Design the wheel and shaft that bring the tool's rotation into a robot's nodding wrist. Distances along its axis count from the wrist's middle plane, outward positive.
- Idler: 51 teeth, module 1.25, shift -0.2, 84.5 away, teeth 60 to 70. The wheel has 84 teeth.
- Bearing 20 x 42 x 12 at 38 to 50.
- Mitre gear and shim: 18 to 38, splined bore, 24 teeth, module 0.7, shift 0.2.
- Loose spacer: -31 to 18, bore 15.2.
- Bearing 15 x 32 x 9 at -31 to -40, clamped with the whole stack by an M6 end screw and washer.
- A flange carrying the bearing ends at 59. Its six M5 screws (heads 8.5, on a 59 circle, 45° to 315° by 54°) go in after the wheel.
- Cover at 72.8.

Peak 45 Nm, both ways, in oil. Yearly 3,000.

Wheel and shaft are one piece, so no joint has to carry the 45 Nm between them. The disc is 108 across and the shaft at most 25, so turning it from bar would leave only 11% of the metal. The blank is therefore forged, then turned and hobbed. 16MnCr5 is hardened at the teeth.

The shaft steps down from the wheel: 25, then 20 for the large bearing, 18.5 over the spline and 15 for the rest. Everything slides on from the free end. That end stops 0.3 short of the small bearing's face, so the washer clamps the stack and not the shaft.

The thinnest part under torque is the 15.3 neck behind the spline, which lets the hob run out. It sees 16 x 45,000 / (π x 15.3³) = 64 MPa.

The disc starts at 60, 1 mm outside the flange. Six 10 mm holes through it let the screws and their key reach the flange.

The part in build123d (millimetres):

```python
"""Twist wheel."""

import math
from typing import NamedTuple
from build123d import *

class Gear(NamedTuple):
    """thinned: this gear's share of the play in its mesh."""
    module: float
    teeth: int
    shift: float
    start: float
    end: float
    thinned: float = 0.01


class Round(NamedTuple):
    """A turned piece along Z: where it starts, then (diameter, end) steps outside and inside."""
    start: float
    outside: tuple
    inside: tuple = ()
    square_rim: bool = False


class Cut(NamedTuple):
    """A machined feature that opens toward way. A face lies at its places and clears depth above them; all others go depth down from there.
    kind: face, pocket, groove, seat (a bored fit), slot, spot, drill, ream, tap or fine tap.
    size: a diameter, (length, width, corner), a groove's two diameters, or a slot's (length, width, direction)."""
    kind: str
    size: object
    depth: float
    places: list
    way: tuple


FORE = (1, 0, 0)
LEFT = (0, 1, 0)
UP = (0, 0, 1)
DOWN = (0, 0, -1)
CENTRE = [(0, 0)]


def ring(diameter, angles, centre=(0, 0)):
    return [(centre[0] + diameter / 2 * math.cos(math.radians(a)), centre[1] + diameter / 2 * math.sin(math.radians(a))) for a in angles]


def on_z(z, points):
    return [(x, y, z) for x, y in points]


PITCH = {3: 0.5, 4: 0.7, 5: 0.8, 6: 1, 8: 1.25, 10: 1.5, 12: 1.75, 16: 2, 20: 2.5}
FINE_PITCH = 1.5
JOURNAL = 0.01
LEAD_IN = 0.5
DRILL_POINT = 140
FINAL_TEETH = Gear(1.25, 84, 0.3, 60, 70)
MITRE_RACE = 38
MITRE_SPLINE = Gear(0.7, 24, 0.2, 18.3, 29, 0)
MITRE_STUB = ((18.48, MITRE_SPLINE.end), (15.3, MITRE_RACE - 0.3))
TWIST_WHEEL = Round(-39.7, ((15 + JOURNAL, MITRE_SPLINE.start), *MITRE_STUB, (20 + JOURNAL, 50), (25, 60), (108.25, 70)), (), True)
TRUNNION_SCREWS = ring(59, range(45, 316, 54))


def axis_at(point, way, across=None):
    """A frame whose Z runs along way."""
    return Plane(point, across or (LEFT if abs(way[0]) > 0.9 else FORE), way).location


def spun(profile, point=(0, 0, 0), way=UP):
    """A (radius, height) profile revolved about way."""
    with BuildPart() as solid:
        with BuildSketch(Plane.XZ):
            Polygon(*profile, align=None)
        revolve(axis=Axis.Z)
    return axis_at(point, way) * solid.part


def rod(diameter, start, end, point=(0, 0, 0), way=UP):
    return axis_at(point, way) * Solid.make_cylinder(diameter / 2, end - start, Plane.XY.offset(start))


def pad(size, high, top, way, draft=0, across=None):
    """A rounded rectangle (length, width, corner) at top, which widens by its draft over high below it."""
    grow = high * math.tan(math.radians(draft))
    with BuildPart() as solid:
        with BuildSketch():
            RectangleRounded(*size)
        if draft:
            with BuildSketch(Plane.XY.offset(-high)):
                RectangleRounded(size[0] + 2 * grow, size[1] + 2 * grow, size[2] + grow)
            loft(ruled=True)
        else:
            extrude(amount=-high)
    return axis_at(top, way, across) * solid.part


def pitch_of(cut):
    return FINE_PITCH if cut.kind == "fine tap" else PITCH[cut.size]


def cutter(cut):
    """What one cut takes away, with its place at the origin and its way along Z."""
    top, floor = (cut.depth, 0) if cut.kind == "face" else (0, -cut.depth)
    if cut.kind == "groove":
        return rod(cut.size[1], floor, top) - rod(cut.size[0], floor, top)
    if cut.kind == "slot":
        along = toward(axis_at((0, 0, 0), cut.way).inverse(), cut.size[2])
        with BuildPart() as slot:
            with BuildSketch():
                SlotOverall(*cut.size[:2], rotation=math.degrees(math.atan2(along.Y, along.X)))
            extrude(amount=floor)
        return slot.part
    if isinstance(cut.size, tuple):
        return pad(cut.size, cut.depth, (0, 0, top), UP)
    r, point = cut.size / 2, 1 / math.tan(math.radians(DRILL_POINT / 2))
    if cut.kind == "seat":
        return spun([(0, 0), (r + LEAD_IN, 0), (r, -LEAD_IN), (r, floor), (0, floor)])
    if cut.kind in ("drill", "ream"):
        return spun([(0, 0), (r, 0), (r, floor), (0, floor - r * point)])
    if cut.kind.endswith("tap"):
        core, end = r - pitch_of(cut) / 2, floor - 2 * pitch_of(cut)
        return spun([(0, 0), (r, 0), (r, floor), (core, floor), (core, end), (0, end - core * point)])
    return rod(cut.size, floor, top)


def machine(cuts):
    """Takes the cuts from the part that is being built."""
    tools = [axis_at(place, cut.way) * tool for cut in cuts for tool in [cutter(cut)] for place in cut.places]
    if tools:
        add(tools, mode=Mode.SUBTRACT, clean=False)


def half_section(piece):
    """The (radius, height) outline of a turned piece, each outside corner with a lead-in."""
    def steps(rows):
        starts = [piece.start, *(end for _, end in rows)]
        return [point for (d, end), start in zip(rows, starts) for point in ((d / 2, start), (d / 2, end))]

    corners = steps(piece.outside) + steps(piece.inside or ((0, piece.outside[-1][1]),))[::-1]
    outline = []
    for a, b, c in zip(corners[-1:] + corners, corners, corners[1:] + corners[:1]):
        convex = (b[0] - a[0]) * (c[1] - b[1]) > (b[1] - a[1]) * (c[0] - b[0])
        lead = min(LEAD_IN, 0.3 * math.dist(a, b), 0.3 * math.dist(b, c))
        if convex and b[0] > 0 and lead > 0.2 and not (piece.square_rim and b[0] == max(corners)[0]):
            outline += [tuple(u + (v - u) * lead / math.dist(b, other) for u, v in zip(b, other)) for other in (a, c)]
        else:
            outline.append(b)
    return outline


def half_gap(gear, radius):
    """Half the angle of the gap between two 20 degree involute teeth at a radius, in radians."""
    pressure, (module, teeth, shift, *_) = math.radians(20), gear
    roll = math.acos(min(module * teeth / 2 * math.cos(pressure) / radius, 1))
    tooth = (math.pi / 2 + 2 * shift * math.tan(pressure) - gear.thinned / module) / teeth
    return math.pi / teeth - tooth - (math.tan(pressure) - pressure) + (math.tan(roll) - roll)


def tooth_gaps(gear):
    """The ring of metal that the hob takes away; a gap lies on +X. The flanks are hobbed to size and run in, for want of a gear grinder."""
    m, pitch = gear.module, gear.module * (gear.teeth / 2 + gear.shift)
    radii = (pitch - 0.9 * m, pitch, pitch + 1.05 * m)
    flank = [(r, half_gap(gear, r)) for r in radii]
    root = (pitch - 1.25 * m, min(0.62 * flank[0][1], 0.36 * m / pitch))
    sides = [[Vector(r * math.cos(t := 2 * math.pi * k / gear.teeth + way * a), r * math.sin(t), gear.start) for r, a in (root, *flank)]
             for k in range(gear.teeth) for way in (-1, 1)]
    edges = []
    for down, up, following in zip(sides[::2], sides[1::2], sides[2::2] + sides[:1]):
        edges += [Edge.make_three_point_arc(*down[:0:-1]), Edge.make_line(down[1], down[0]), Edge.make_line(down[0], up[0]),
                  Edge.make_line(up[0], up[1]), Edge.make_three_point_arc(*up[1:]), Edge.make_line(up[3], following[3])]
    rim = Wire.make_circle(pitch + 3 * m, Plane.XY.offset(gear.start))
    return Solid.extrude(Face(rim, [Wire(edges)]), (0, 0, gear.end - gear.start))


def turned(piece, *gears, cuts=(), grooves=()):
    with BuildPart() as solid:
        with BuildSketch(Plane.XZ):
            Polygon(*half_section(piece), align=None)
        revolve(axis=Axis.Z)
        machine(cuts)
        for gaps in (*grooves, *map(tooth_gaps, gears)):
            add(gaps, mode=Mode.SUBTRACT, clean=False)
    return solid.part


TWIST_WHEEL_CUTS = [Cut("drill", 10, 11, on_z(FINAL_TEETH.end, TRUNNION_SCREWS), UP), Cut("tap", 6, 15, on_z(TWIST_WHEEL.start, CENTRE), DOWN)]


def toward(frame, way):
    return (frame * Pos(way)).position - frame.position


result = turned(TWIST_WHEEL, FINAL_TEETH, MITRE_SPLINE, cuts=TWIST_WHEEL_CUTS)
```
